A servo lies flat inside a drone's thin tail panel and moves a control surface. It has to come out from below for service, on the lid of its own bay.

Datum: the servo's shaft axis at the inner face of its arm; x forward, y along the shaft, z up.
- Opening in the lower skin: x = −26 to 46, y = −62 to 34, its inner face 10 mm below the shaft at the rear edge and 13 mm at the front. The skin is 1 mm thick.
- Lid screws, 2.9 mm tapping, at x = −16 and 36, y = −55 and 27. They go into a frame bonded behind the opening. The servo passes through its window, x = −22 to 42, y = −49 to 21.
- The servo's lugs rest at y = −15, with holes at x = −14 and 34, z = ±5.
- A 32 mm arm points down and swings ±25°. Its pushrod, at y = 3 to 8, runs aft. The arm's screw must be reachable with a key.
- Stall force on the rod: 109 N.
- Rain and airflow at 110 km/h. 40 a year.

The arm reaches well below the skin, so the lid needs a fairing as well as a mount. I combine both in one piece of sintered PA12, which makes the posts and the hollow blister without tools.

The lid is 1.2 mm thick, follows the panel's surface and leaves 0.4 mm all round. Two posts, 10 mm deep, stand against the servo's lugs, with 2.3 mm pilot holes for four screws. At stall, 109 N x 32 mm = 3.5 N m, which the 48 mm between the holes turns into 73 N on each post. The rod's own pull adds 55 N fore and aft and, as it runs 20.5 mm from the lugs, 47 N along the shaft: 102 N in all. That puts about 13 MPa in a post, and sintered PA12 breaks at about 48 MPa.

A bare lid is too weak under the posts. The rod runs 20 mm below it and tips it with 109 N x 20 mm = 2.2 N m; one side bears on the frame, and the two screws 58 mm away hold 38 N. The screw at y = −55 takes 22 N of that, 30 mm from the post: 660 N mm, or 76 MPa in half the lid's width, 36 x 1.2 mm. So two ribs stand on its inner face, 3.4 mm wide and at least 10 mm high, against the posts' outer sides at x = −21.4 to −18 and 38 to 41.4. They run from y = −46 to 18, inside the frame's window and uncut over the blister, and 660 N mm puts only 12 MPa in one. Past their ends, over the last 9 mm to the screw, the bare lid still carries 22 N x 9 mm = 198 N mm: 23 MPa in half its width, or 39 MPa if the load spreads over only 21 mm of it.

Half an egg, 30 mm wide, covers the arm and reaches 41 mm below the shaft. It is closed in front against the airflow and open behind for the pushrod. A 7 mm hole in its side lets a key reach the arm's screw.

The part in build123d (millimetres):

```python
"""Tail servo cover right.

Drawn in the tail panel's coordinates: the brief's datum lies at x = -1562.2, y = 385, z = -1.6, with the axes the same way round.
"""

import math
from collections import namedtuple
from functools import cache
from build123d import *

Panel = namedtuple("Panel", "nose sweep tail taper thick camber skin")  # edges at y = 0 and their slopes
Flap = namedtuple("Flap", "panel y0 x0 y1 x1 servo_y leaf travel")
SEAM = 0.4  # gap round covers and at field joints
PRINT_WALL = 1.2
TAIL = Panel(-1384, 0.139, -1713, 0.032, 0.11, 0, 1.0)
TAIL_ENDS = (97, 761)
RUDDERVATOR = Flap(TAIL, TAIL_ENDS[0], -1642, TAIL_ENDS[1], -1642, 385, 7.5, 25)
HINGE_SINK = 3.4
SERVO = (40, 20, 37)  # standard servo case, holes 48 x 10, 25-tooth spline
SERVO_HOLES, SERVO_LUG = ((-14, -5), (-14, 5), (34, -5), (34, 5)), 15
ARM = 32
ROD = 80
SERVO_COVER = (-26, 46, -62, 34)  # from the output shaft: along the chord, along the hinge
PILOT_D = 2.3


def box(x0, x1, y0, y1, z0, z1):
    return Solid.make_box(abs(x1 - x0), abs(y1 - y0), abs(z1 - z0), Plane((min(x0, x1), min(y0, y1), min(z0, z1))))


def rod(d, start, way, length):
    return Solid.make_cylinder(d / 2, length, Plane(start, z_dir=way))


def lines(*points):
    return [Edge.make_line(a, b) for a, b in zip(points, points[1:])]


def spline(points):
    return Edge.make_spline([Vector(p) for p in points], parameters=list(range(len(points))))


def figure(points, r=0):
    """A flat figure through corner points, rounded by r."""
    face = Face(Wire.make_polygon(points))
    return face.fillet_2d(r, face.vertices()) if r else face


def upright(face, z0, z1):
    return Solid.extrude(Pos(0, 0, z0) * face, (0, 0, z1 - z0))


def landing(body, start, way):
    """The tangent plane where a line first meets a body."""
    point, normal = min(body.find_intersection_points(Axis(start, way)), key=lambda hit: (hit[0] - Vector(start)).length)
    normal = -normal if normal.dot(Vector(way)) > 0 else normal
    return Plane(point, x_dir=Vector(1, 0, 0) - normal * normal.X, z_dir=normal)


def edges_at(panel, y):
    return panel.nose - panel.sweep * y, panel.tail + panel.taper * y


def ordinate(panel, u, side):
    """Height over chord of a NACA four-digit section at the fraction u of its chord."""
    half = 5 * panel.thick * (0.2969 * u ** 0.5 - 0.126 * u - 0.3516 * u ** 2 + 0.2843 * u ** 3 - 0.1036 * u ** 4)
    return side * half + panel.camber * (1 - ((u - 0.4) / (0.4 if u < 0.4 else 0.6)) ** 2)


def inside_z(panel, x, y, side):
    """Height of a skin's inner face."""
    front, rear = edges_at(panel, y)
    return ordinate(panel, (front - x) / (front - rear), side) * (front - rear)


def surface(panel, y, side, out=0, end=1, edges=None, rise=0):
    """Points from the leading edge back, out from the skin's inner face."""
    front, rear = edges or edges_at(panel, y)
    spot = lambda u: Vector(front - u * (front - rear), y, rise + ordinate(panel, u, side) * (front - rear))
    points = [spot(0) + Vector(out, 0, 0)]
    for k in range(1, 21):
        u = end * (1 - math.cos(k * math.pi / 22)) / (1 - math.cos(20 * math.pi / 22))
        way = (spot(u + 1e-5) - spot(u - 1e-5)).normalized()
        points.append(spot(u) + Vector(way.Z, 0, -way.X) * (out * side))
    return points


def aerofoil(panel, y, out, end=1, edges=None, rise=0):
    upper, lower = (surface(panel, y, side, out, end, edges, rise) for side in (1, -1))
    return Wire([spline(upper[:0:-1] + lower), *lines(lower[-1], upper[-1])])


@cache
def panel_body(panel, y0, y1, out, end=1):
    return Solid.make_loft([aerofoil(panel, y, out, end) for y in (y0, y1)], True)


def cover(body, wall, window, screws, extra=(), holes=()):
    """The part of a shell inside a window, with a flat land for each screw. body(depth) is the shell's surface at a depth."""
    with BuildPart() as lid:
        add(body(0))
        add(window, mode=Mode.INTERSECT)
        add(body(wall), mode=Mode.SUBTRACT)
        add([*(rod(7, s.from_local_coords((0, 0, -0.7)), s.z_dir, 1) for s in screws), *extra])
        add([*(rod(3.3, s.from_local_coords((0, 0, -4)), s.z_dir, 6) for s in screws), *holes], mode=Mode.SUBTRACT)
    return lid.part


@cache
def hinge_plane(flap):
    """y along the hinge, x forward; the hinge lies just under the upper skin."""
    a, b = (Vector(x, y, inside_z(flap.panel, x, y, 1) + flap.panel.skin - HINGE_SINK) for x, y in ((flap.x0, flap.y0), (flap.x1, flap.y1)))
    forward = (b - a).cross(Vector(0, 0, 1)).normalized()
    return Plane(a, x_dir=forward, z_dir=forward.cross(b - a))


@cache
def servo_shaft(flap):
    """Where the servo's arm turns, on the hinge's plane: one pushrod's length from the hinge."""
    plane, y = hinge_plane(flap), flap.servo_y - flap.y0
    floor = max(inside_z(flap.panel, p.X, p.Y, -1) - p.Z for p in (plane.from_local_coords((ROD + dx, y + dy, 0)) for dx in (-19, 38) for dy in (-42, 0)))
    z = round(floor + SERVO[1] / 2 + 0.6)
    return Vector(math.sqrt(ROD ** 2 - z ** 2), y, z)


def servo_plane(flap):
    return Plane(hinge_plane(flap).location * Location(servo_shaft(flap)))


def servo_opening(flap, grow=0, sides=0):
    x0, x1, y0, y1 = SERVO_COVER
    corners = [servo_plane(flap).from_local_coords((x, y, 0)) for x, y in ((x0 - grow, y0 - grow - sides), (x1 + grow, y0 - grow - sides), (x1 + grow, y1 + grow + sides), (x0 - grow, y1 + grow + sides))]
    return figure([(p.X, p.Y) for p in corners], 6 + grow / 2)


def servo_bay(flap):
    return lambda depth: panel_body(flap.panel, flap.servo_y - 110, flap.servo_y + 90, PRINT_WALL - depth, 0.8)


@cache
def servo_cover_screws(flap):
    x0, x1, y0, y1 = SERVO_COVER
    return [landing(servo_bay(flap)(0), servo_plane(flap).from_local_coords((x, y, -60)), (0, 0, 1)) for x in (x0 + 10, x1 - 10) for y in (y0 + 7, y1 - 7)]


def servo_posts(floor):
    """The two posts that a servo's lugs are screwed to, and their pilot holes; y is along its shaft."""
    posts = [box(x0, x1, -SERVO_LUG - 10, -SERVO_LUG, floor, SERVO[1] / 2 - 1) for x0, x1 in ((-18, -10.3), (30.3, 38))]
    return posts, [rod(PILOT_D, (x, -SERVO_LUG + 1, z), (0, -1, 0), 9.5) for x, z in SERVO_HOLES]


def blister(inset):
    """Half an egg over the servo's arm, open to the rear."""
    rows = [(x, math.sqrt(1 - (x / (44 - inset)) ** 2)) for x in (-18 - inset, -9, 0, 9, 18, 26, 33, 38.5 - inset, 42.5 - inset)]
    egg = Solid.make_loft([Wire([Edge.make_ellipse(f * (ARM - inset), f * (15 - inset), Plane((x - 2, 4.5, -9), x_dir=(0, 0, 1), z_dir=(1, 0, 0)))]) for x, f in rows])
    return egg & box(-60, 60, -40, 40, -60, -8)


@cache
def servo_cover(flap):
    body, wall, place = servo_bay(flap), PRINT_WALL, servo_plane(flap).location
    posts, pilots = servo_posts(-30)
    fairing = blister(0).moved(place).cut(body(wall - 0.4))
    hollow = blister(PRINT_WALL).moved(place)
    key_hole = rod(7, (0, 8, -ARM), (0, 1, 0), 20)
    ribs = [box(x0, x1, -46, 18, -30, 0) for x0, x1 in ((-21.4, -18), (38, 41.4))]  # against the posts, inside the frame's window
    with BuildPart() as lid:
        add(cover(body, wall, upright(servo_opening(flap, -SEAM), -60, -1), servo_cover_screws(flap), [*(post.moved(place) & body(0.4) for post in posts), fairing],
                  [hollow, *(hole.moved(place) for hole in (*pilots, key_hole))]))
        add([rib.moved(place) & body(0.4) for rib in ribs])  # after the cuts, so that the blister's hollow leaves them whole
    return lid.part


result = servo_cover(RUDDERVATOR)
```
